Inside a robot's forearm, four cables lie in a loose coil that winds and unwinds as the forearm rolls ±360°, and they must not rub on the rough cast bore. Measured from the elbow axis, the coil has the room between 160 and 360 mm and opens out to 37.4 mm from the centre; beyond it the cables run on beside a motor. The bore is Ø69 at 115 mm, swells to Ø89 at 294, comes down to Ø76 at 461 and Ø74 at 473, and ends in a Ø71 opening, the wider way in. Each of the 300 arms built a year needs one, dry and in a room of 5 to 40 °C.

It has to pass a Ø71 opening and then be wider than that, so I use a thin sheet that can be rolled up, pushed in and let go. Polypropylene is smooth, bends without cracking and needs no grease.

A rectangle 0.5 thick is rolled warm over a mandrel to Ø76.2 and 358° round. The open seam of 1.3 mm lets it overlap on the way in.

It lies from 160 to 461, over the coil and part of the way beside the motor. At 461 the bore is 76.0, so the sheet closes a little and grips there. The bore narrows toward both ends, which keeps the liner in place without screws.

Inside it leaves about 37.5 mm of radius for a coil that needs 37.4. That is tight, so the sheet can hardly be thicker.

CAD program (build123d, mm):

```python
"""Coil liner."""

import math
from build123d import *

LINER_R, LINER_T, LINER_Z, LINER_WRAP = 38.1, 0.5, (160, 461), 358


def path(points, closed=True):
    """Lines and arcs (start, [middle,] end) through corners (u, v) or (u, v, radius)."""
    spots, runs = [Vector(p[0], p[1]) for p in points], []
    for k, (point, at) in enumerate(zip(points, spots)):
        if len(point) < 3 or not point[2]:
            runs.append([at])
            continue
        a, b = (spots[k - 1] - at).normalized(), (spots[(k + 1) % len(spots)] - at).normalized()
        half = math.acos(a.dot(b)) / 2
        back = point[2] / math.tan(half)
        runs.append([at + a * back, at + (a + b).normalized() * (point[2] / math.sin(half) - point[2]), at + b * back])
    pieces = []
    for k, run in enumerate(runs):
        pieces += [tuple(run)] * (len(run) == 3)
        after = runs[(k + 1) % len(runs)][0]
        if (closed or k < len(runs) - 1) and (after - run[-1]).length > 1e-6:
            pieces.append((run[-1], after))
    return pieces


def sketch(points):
    return Face(Wire([Edge.make_line(*p) if len(p) == 2 else Edge.make_three_point_arc(*p) for p in path(points)]))


def spun(outside, inside=(), on=Plane.XY):
    """Half a section about the normal of a plane, and that axis: what revolve takes."""
    back = list(inside)[::-1] or [(0, outside[-1][1]), (0, outside[0][1])]
    return Plane(on.origin, x_dir=on.x_dir, z_dir=-on.y_dir) * sketch([*outside, *back]), Axis(on.origin, on.z_dir)


with BuildPart() as part:
    revolve(*spun(*[[(r, z) for z in LINER_Z] for r in (LINER_R, LINER_R - LINER_T)]), LINER_WRAP)

result = part.part
```
